- Half of the pressure shell of an inline gas trap. Two identical halves meet face to face at z = 0, permanently and gas-tight.
- Neck face at z = 113. A brass fitting screws in there: 7/16-20 UNF, reaching 17.5 mm below the face. Its flat land, 14.6 mm across, bears on the face with 6.8 kN.
- O-ring gland in the neck: 12.45 mm at the face, narrowing 12° a side, 2.4 mm deep.
- A dirt ring of 17.5 mm outside diameter also lies on the neck face.
- Spring clips for 28.6 to 34.9 mm grip the barrel.
- Holds at least 45 cc of granules between z = 0 and 87, poured in after the halves are joined.
- Proof pressure 138 bar, working pressure 17.2 bar. Dry, clean gas; lab air outside.
- Under 80 g. 8,000 a year.

The mass limit and the proof pressure point to aluminium 6061-T6. A 32 mm barrel suits the clips. With a 27 mm bore the proof gives 13.8 × 29.5 / 5 = 81 MPa, against a yield of 240 MPa, or about 105 MPa beside a weld. The half weighs about 69 g and holds 49.7 cc up to z = 87.

It is turned from bar in two set-ups. The room is bored from the open joint face and ends in a 140° drill point, which saves a flat-bottoming cut. Outside, an 18 mm shoulder radius and an 8 mm blend lead to the 18 mm neck, which leaves 3.4 mm of wall around the thread. Seat, gland and thread are cut in one chucking, so they run true to each other.

The halves are TIG butt welded. A 1.7 mm bevel takes the filler, and the 0.8 mm root face under it is melted through. The joint is far from the neck, so the loaded seat keeps its T6 strength.

The part in build123d (millimetres):

```python
"""Body end. z = 0 is the weld face; the fitting's land seats on the neck's end face."""

from math import acos, degrees, radians, sin, tan
from build123d import *

BODY_D, BODY_L = 32, 226
NECK_D, NECK_L = 18, 13
SHOULDER_R, BLEND_R = 18, 8
WALL = 2.5
FLOOR_D, FLOOR_POINT = 22, 140  # the room ends in the drill's point
WELD_BEVEL = 1.7  # vee for the filler that 6061 needs; the root face under it is melted through
EDGE = 0.3
PORT_D = 11.11
PORT_MOUTH, GLAND_L, GLAND_ANGLE = 12.45, 2.4, 12
SHOULDER_ANGLE = degrees(acos(1 - (BODY_D - NECK_D) / 2 / (SHOULDER_R + BLEND_R)))
END_L = BODY_L / 2
BARREL_L = END_L - NECK_L - (SHOULDER_R + BLEND_R) * sin(radians(SHOULDER_ANGLE))
ROOM_D, ROOM_R = BODY_D - 2 * WALL, SHOULDER_R - WALL
ROOM_ANGLE = degrees(acos(1 - (ROOM_D - FLOOR_D) / 2 / ROOM_R))
FLOOR_START = BARREL_L + ROOM_R * sin(radians(ROOM_ANGLE))
FLOOR_TIP = FLOOR_START + FLOOR_D / 2 / tan(radians(FLOOR_POINT / 2))
GLAND_D = PORT_MOUTH - 2 * GLAND_L * tan(radians(GLAND_ANGLE))
UP = (Align.CENTER, Align.CENTER, Align.MIN)


def room():
    """The inside of one end, from the weld face to the neck."""
    with BuildPart() as form:
        with BuildSketch(Plane.XZ):
            with BuildLine():
                side = Polyline((0, FLOOR_TIP), (0, 0), (ROOM_D / 2, 0), (ROOM_D / 2, BARREL_L))
                shoulder = JernArc(side @ 1, (0, 1), ROOM_R, ROOM_ANGLE)
                Line(shoulder @ 1, side @ 0)
            make_face()
        revolve(axis=Axis.Z)
    return form.part


with BuildPart() as end:
    with BuildSketch(Plane.XZ):
        with BuildLine():
            side = Polyline((0, END_L), (0, 0), (BODY_D / 2, 0), (BODY_D / 2, BARREL_L))
            shoulder = JernArc(side @ 1, (0, 1), SHOULDER_R, SHOULDER_ANGLE)
            blend = JernArc(shoulder @ 1, shoulder % 1, BLEND_R, -SHOULDER_ANGLE)
            Polyline(blend @ 1, (NECK_D / 2, END_L), side @ 0)
        make_face()
    revolve(axis=Axis.Z)
    chamfer(end.edges().sort_by(Axis.Z)[-1], EDGE)
    chamfer(end.edges().sort_by(Axis.Z)[0], WELD_BEVEL)
    add(room(), mode=Mode.SUBTRACT)
    with Locations((0, 0, END_L - GLAND_L)):  # O-ring gland, and the thread, tapped through
        CounterSinkHole(PORT_D / 2, GLAND_D / 2, counter_sink_angle=90)
        Cone(GLAND_D / 2, PORT_MOUTH / 2, GLAND_L, align=UP, mode=Mode.SUBTRACT)

result = end.part
```
